Job: press a clamp spring 3 mm down so that a wire comes free, then let the spring bring it back. Fingers or a screwdriver work it, with up to 60 N at the stop. 225,000 a year, V0 plastic, in a colour that is easy to find.

Datum: x = 0, y = 0 at the middle of its guide, z = 0 at the plug's rim.

- Guide in the cover: 2.1 x 4.4 mm, z = 13.8 to 15. Teeth on the cover, between the pushers, rise to z = 16.6. The cover's wall continues at x = −1.05 down to a ledge at z = 9.4, which faces down and runs on toward −x.
- Spring leg: y = −2 to 1.1, sloping 20° down toward −x; its top lies at z = 7.9 near x = −0.7. The spring's bow stands beyond x = 0.9, up to z = 13.1. The leg also pushes sideways.
- Metal side wall: y = 1.4 to 2, top edge z = 9.3. It has a slot from x = −1 to 0.1 with a round bottom at z = 5.5; the corners of its mouth are rounded to 0.3 mm radius.
- Wire throat: 2.9 mm in diameter, centred at x = −2.95, y = 0.

The pusher is fitted from below and must not fall out, even with a wire holding the spring away.

It needs a guide at both ends, a stop each way and a catch, all in a part that is about 12 mm tall. That means a small moulding, in orange PBT-GF30 V0.

The head is 1.8 x 4.1 mm and rises to z = 20, with a notch for a screwdriver. After 3 mm its top is at z = 17, still 0.4 mm above the teeth, so fingers can press it home. A head that rises only to z = 17.4 ends at z = 14.4, 0.6 mm below the cover's top and 2.2 mm below the teeth, where fingers can't follow it. Even at z = 20 a fingertip also presses the heads beside it, as the pushers stand only 5.08 mm apart, and opens their clamps too; to free one wire alone still takes a screwdriver. Below the head a toe of 0.45 mm radius slides on the spring leg. A runner 0.9 mm wide slides in the metal wall's slot close to the toe, so the leg's side push doesn't cock the head in its guide.

Going down, the head's shoulder at z = 12.3 meets the wall's top after 3 mm, just as the runner meets the slot's end. The runner bears on 0.54 mm² and the shoulder, beside the slot's rounded mouth, on 0.24 mm². At 60 N that is about 77 MPa. Moist PA6 yields at about 50 MPa, so a stop of PA6 dents even in a short press. The pusher is therefore of PBT-GF30 V0, which bears over 100 MPa, moist or dry.

Going up, a 0.4 mm step stops under the ledge. A spur reaching 1.1 mm out catches there too and keeps a loose pusher in. It sits at y = −2 to −1.1, beside the round wire throat.

The model, in OpenSCAD:

```openscad
/* Pusher. Its runner leads the spring's side thrust into the contact's side wall, and stops on it with the shoulder.
Step and spur stop under the cover. */

$fn = 96;

PLUG_H = 15;
BODY_H = 9.4;
PUSHER_X = 2.75;
PUSHER_T = 1.8;
PUSHER_W = 4.1;
PUSHER_TOP = 20;  // pressed home, it still stands 0.4 above the cover's teeth
PUSHER_STROKE = 3;
PUSHER_STEP = 0.4;
TOE_R = 0.45;
RUNNER_W = 0.9;
RUNNER_R = 0.4;
RUNNER_LOW = 8.5;
SPUR_L = 1.1;
SPUR_Y = -1.1;
CONTACT_W = 4;
CONTACT_TOP = BODY_H - 0.1;
SPRING_T = 0.45;
SPRING_W = 3.1;
SPRING_R = 1.8;
SPRING_DROP = 1.1;
BOW_X = 5.9;
BOW_Z = 10.85;
SPRING_SLANT = 20;
BOW_MID = SPRING_R + SPRING_T / 2;
SPRING_Y = (SPRING_W - CONTACT_W) / 2;
KNEE_X = BOW_X - 2 * BOW_MID;
KNEE_Z = BOW_Z - SPRING_DROP;
TOE_X = PUSHER_X - PUSHER_T / 2 - PUSHER_STEP + TOE_R;
PUSHER_LOW = CONTACT_TOP + PUSHER_STROKE;
TOE_Z = KNEE_Z - (SPRING_R - TOE_R) / cos(SPRING_SLANT) - (KNEE_X - TOE_X) * tan(SPRING_SLANT);

side = PUSHER_T / 2;
left = -PUSHER_T / 2 - PUSHER_STEP;
front = SPRING_Y - SPRING_W / 2;

// An XZ profile, extruded from y = back to y = front.
module slab(front, back) {
    translate([0, back, 0])
        rotate([90, 0, 0])
            linear_extrude(height = back - front)
                children();
}

module body() {
    polygon([
        [-side, PUSHER_LOW], [side - 0.1, PUSHER_LOW], [side, PLUG_H], [side, PUSHER_TOP],
        [0.45, PUSHER_TOP], [0, PUSHER_TOP - 0.6], [-0.45, PUSHER_TOP], [-side, PUSHER_TOP]
    ]);
}

module toe() {
    translate([left + TOE_R, TOE_Z])
        circle(r = TOE_R);
    polygon([
        [left, TOE_Z], [left + 2 * TOE_R, TOE_Z], [side - 0.6, BODY_H], [side - 0.1, PUSHER_LOW],
        [-side, PUSHER_LOW], [-side, BODY_H], [left, BODY_H]
    ]);
}

module runner() {
    hull() {
        for (x = [-side + RUNNER_R, RUNNER_W - side - RUNNER_R])
            translate([x, RUNNER_LOW + RUNNER_R])
                circle(r = RUNNER_R);
        translate([-side, PUSHER_LOW - 1])
            polygon([[0, 0], [RUNNER_W, 0], [RUNNER_W, 1], [0, 1]]);
    }
}

module spur() {
    hull() {
        translate([-side - SPUR_L + TOE_R, TOE_Z + TOE_R])
            circle(r = TOE_R);
        polygon([[-side, TOE_Z], [-side, BODY_H], [-side - SPUR_L, BODY_H]]);
    }
}

union() {
    slab(-PUSHER_W / 2, PUSHER_W / 2) body();
    slab(front, SPRING_Y + SPRING_W / 2) toe();
    slab(front, PUSHER_W / 2) runner();
    slab(front, SPUR_Y) spur();  // beside the wire's way
}
```
